The frame of a thyristor bay needs three rails across its width: at the top in front, at the top behind, and low in front. One part should serve all three places, 120 a year.

- The posts leave 656 mm between them. The rail's outer face lies flush with theirs. x is measured from the rail's middle, as seen from outside.
- In front, a clear guard sheet lies on both rails and is held by M6 screws at x -280 and 280, at mid height.
- The upper front rail holds a door switch with an M12 x 1 thread at x -108, at mid height.
- Signal wires run along that rail, 20 mm behind its face and 8 mm above its lower edge, and need a tie at least every 300 mm.
- The roof sheet rests on both upper rails. A beam for bus bars of 245 kg runs between them. If it bore them all, the rear rail would get the larger share, 1.4 kN.
- The air inside is warm and dry.

One rail for three places means that each copy has all the holes, and some stay empty. That costs a few seconds of laser time and saves two more part numbers.

It is a channel of 3 mm S235, 50 high and 38 deep, folded with its back outward. The back gives the guard a flat seat, and the upper flange carries the roof. With 1.4 kN at mid span, where two tie holes weaken it, the stress is 1400 x 656 / 4 / 4600 mm³ = 50 MPa, so the load doesn't decide the section.

The back is tapped M6 at 280 mm either side and M12 x 1 for the door switch. In 3 mm both threads have three turns, enough for a light sheet and a sensor.

Three pairs of 4.5 mm holes in the lower flange, 198 mm apart, take cable ties, so no clips are needed. The ends are welded between the posts, and the frame is then powder coated.

The part in FreeCAD (millimetres):

```python
"""Switch cross rail."""

import math
import FreeCAD as App
import Part
from FreeCAD import Vector

BEND_R = 3  # inside; one thickness in thicker sheet
FRAME_T = 3
SWITCH_W = 736
POST_W = 40
RAIL_H, RAIL_W = 50, 38
GUARD_SCREW = 280
BRIDGE_HOLE, BRIDGE_PITCH = 4.5, 12  # a cable tie passes through a pair of holes
RAIL_TIE_INSET, RAIL_TIE_SPAN, RAIL_TIE_Y = 170, 300, 20
DOOR_SWITCH_X = 260

X, Y, Z = Vector(1, 0, 0), Vector(0, 1, 0), Vector(0, 0, 1)


def holes(direction, depth, d, at):
    return [Part.makeCylinder(d / 2, depth, p, direction) for p in at]


def bridges(bottom, depth, at):
    """Pairs of holes for cable ties, side by side along y."""
    return holes(Z, depth, BRIDGE_HOLE, [Vector(x, y + side * BRIDGE_PITCH / 2, bottom) for x, y in at for side in (-1, 1)])


def rounded_block(length, back, front, height, r):
    """A block along x, with its two long edges at the back rounded."""
    block = Part.makeBox(length, front - back, height, Vector(-length / 2, back, -height / 2))
    edges = [e for e in block.Edges if e.BoundBox.XLength > length / 2 and abs(e.CenterOfMass.y - back) < 0.01]
    return block.makeFillet(r, edges)


def channel(length, web, flange, t=FRAME_T):
    """A folded channel along x; its back lies on the XZ plane."""
    r = max(t, BEND_R)
    outside = rounded_block(length, 0, flange, web, r + t)
    inside = rounded_block(length, t, flange, web - 2 * t, r)
    return outside.cut(inside)


def rail_tie_xs(width):
    span = width - 2 * RAIL_TIE_INSET
    gaps = math.ceil(span / RAIL_TIE_SPAN)
    return [span * (k / gaps - 0.5) for k in range(gaps + 1)]


width = SWITCH_W
tapped = [Vector(-GUARD_SCREW, 0, 0), Vector(GUARD_SCREW, 0, 0)]

rail = channel(width - 2 * POST_W, RAIL_H, RAIL_W)
cuts = holes(Y, FRAME_T, 6, tapped)
cuts += holes(Y, FRAME_T, 12, [Vector(DOOR_SWITCH_X - width / 2, 0, 0)])
cuts += bridges(-RAIL_H / 2, RAIL_H / 2, [(x, RAIL_TIE_Y) for x in rail_tie_xs(width)])

result = rail.cut(cuts)
Part.show(result)
```
